This part bends and straightens one finger joint in an air-driven therapy glove. It runs between two steel eyes whose facing sides are 21 mm apart with the joint straight. The eyes are 1.2 mm thick with 8.3 mm holes. Behind each, a stem 7.7 mm across feeds air in or closes the end; its shoulder lies 5.4 mm behind the eye's facing side.

The joint's axis is 23 mm below the line of the holes, and the glove's cloth 10 mm below it. Air at +150 kPa must bend the joint to about 84 degrees, and give 0.13 N m up to 40 degrees. Air at -70 kPa must pull it straight with at least 0.14 N m. A relief valve opens at 170 kPa.

It sees two half-hour sessions a day for a year, must be replaceable by hand pressure, and is needed 720,000 times a year.

Twelve folds at a pitch of 1.75 mm fill the 21 mm, so the part is unstrained with the joint straight. It is 15 mm over the crests and 9.6 mm at the roots, and air works on 109 mm². That pulls 7.7 N at -70 kPa, or 0.176 N m on the 23 mm lever.

At 84 degrees the part's path round the joint is 34 mm longer. Each fold holds 6.4 mm of wall, 77 mm in all, so the folds open rather than stretch.

The wall is 0.5 mm. With an estimated rate of 0.25 N/mm the part bows at 8.2 N with the joint straight, above the 5.7 N that 0.13 N m asks for. At 40 degrees it is 37 mm long and bows at 8.2 x 21 / 37 = 4.65 N. That is 0.107 N m, 18% too little. Before the part is made, its wall must grow to 0.55 mm. The rate rises with the cube of the wall, to 0.33 N/mm, and the part then bows at 6.1 N at 40 degrees, or 0.14 N m. At 84 degrees the air still has 5 N to spare over the stiffer folds. Samples must confirm this, the torque at 40 degrees and the life.

It is blown in TPU with its folds open, because a parison inside the roots can't fill closed ones, and then heat-set shut. The necks are 8.2 mm outside and 0.45 mm thick, so they stretch over the stems. Two hollow 9 mm beads snap through each eye, and the first catches behind it.

The part in build123d (millimetres):

```python
"""Bellows."""

import math
from build123d import *

FOLDS, SHORT_FOLDS = 12, 10  # the little finger has the short length over its end and its base joint
FOLD_PITCH = 1.75  # it is fitted at its free length, so that nothing strains it at rest
CREST_D, BELLOWS_WALL, CREASE_R = 15, 0.5, 0.43  # each crease is an arc of this radius in the middle of the wall
ROOT_D = {FOLDS: 9.6, SHORT_FOLDS: 9}  # the folds are shallow enough not to buckle under the rated thrust with the joint straight, and deep enough to open over a fist
NECK_D, NECK_L, BEAD_D = 8.2, 5.4, 9
NECK_WALL = 0.45  # thinner than the folds, so that it stretches over its stem
BEADS = (1.85, 4)  # along the neck; they snap through the eye, and the first catches behind it


def neck_line(hollow):
    """From the neck's mouth to the first fold, as (radius, z); its beads are hollow."""
    r, bead = (d / 2 - NECK_WALL * hollow for d in (NECK_D, BEAD_D))
    foot, crest = (0.5, 0.1) if hollow else (0.7, 0.3)
    beads = [(x, z - at) for at in BEADS[::-1] for x, z in ((r, -foot), (bead, -crest), (bead, crest), (r, foot))]
    return [(r, -NECK_L), *beads, (r, 0)]


def bellows_body(folds, hollow=False):
    """All that lies within the bellows' skin, or its hollow. The two end flanks run on down to the necks."""
    long, neck, side = folds * FOLD_PITCH, neck_line(hollow), BELLOWS_WALL * (0.5 - hollow)
    crest, spread = (CREST_D - BELLOWS_WALL) / 2 - CREASE_R, (CREST_D - ROOT_D[folds]) / 2 - 2 * CREASE_R  # of the creases' centres, in radius
    lean = math.degrees(math.atan2(FOLD_PITCH / 2, spread) - math.asin(2 * CREASE_R / math.hypot(FOLD_PITCH / 2, spread)))
    with BuildPart() as part:
        with BuildSketch(Plane.XZ):
            with BuildLine():
                end = Polyline((0, -NECK_L), *neck) @ 1
                for k in range(2 * folds + 1):
                    if k % 2:
                        crease = CenterArc((crest, k * FOLD_PITCH / 2), CREASE_R + side, lean - 90, 180 - 2 * lean)
                    else:
                        before, after = (90 - lean) * (k > 0), (90 - lean) * (k < 2 * folds)
                        root = crest - spread if 0 < k < 2 * folds else neck[-1][0] + CREASE_R - side
                        crease = CenterArc((root, k * FOLD_PITCH / 2), CREASE_R - side, 180 + before, -before - after)
                    if k:
                        Line(end, crease @ 0)
                    end = crease @ 1
                Polyline(*[(x, long - z) for x, z in neck[::-1]], (0, long + NECK_L), (0, -NECK_L))
            make_face()
        revolve(axis=Axis.Z)
    return part.part


folds = FOLDS

with BuildPart() as part:
    add(bellows_body(folds))
    add(bellows_body(folds, hollow=True), mode=Mode.SUBTRACT)

result = part.part
```
